An operator's console is wired through its open back, which needs a cover that comes off with ordinary tools. The console is 206 mm wide and 238 mm high, and its rear edges all lie in one plane. The opening between its upper and lower lips runs from 34 to 212 mm above the underside and is 203 mm wide. M4 threads wait in those lips, 80 mm to each side of the middle, at heights of 25 and 221 mm. The cover carries no load beyond a hand's push. It faces a workshop with dust and glue vapour, and is seen by people walking past. Yearly need: 60.

With every edge in one plane, a flat plate is enough; bent flanges would only add work. I laser-cut it from 1.52 mm DC01 and powder-coat it, since it is in view.

It is as wide as the console, 206 mm, and 234 mm high, so it stops 2 mm short at top and bottom and doesn't catch on the edges there. It still overlaps the opening by 32 mm below and 24 mm above. The corners are rounded to 3 mm for the hands that hold it.

Four 4.5 mm holes match the M4 threads. They give 0.25 mm all round, so the cover goes on although the console was welded.

The part in OpenSCAD (millimetres):

```openscad
// Console back, drawn flat and seen from outside: y is up, and the origin lies 119 mm above the console's underside.

$fn = 96;

CLEARANCE_M4 = 4.5;
SHEET = 1.52;
CONSOLE_W = 206;
CONSOLE_H = 238;
BACK_SCREW_X = 80;
BACK_SCREW_ZS = [25, CONSOLE_H - 17];
CORNER_R = 3;

module rounded_rectangle(w, h, r) {
    offset(r = r)
        square([w - 2 * r, h - 2 * r], center = true);
}

module back() {
    linear_extrude(height = SHEET)
        difference() {
            rounded_rectangle(CONSOLE_W, CONSOLE_H - 4, CORNER_R);
            for (s = [-1, 1], z = BACK_SCREW_ZS)
                translate([s * BACK_SCREW_X, z - CONSOLE_H / 2])
                    circle(d = CLEARANCE_M4);
        }
}

back();
```
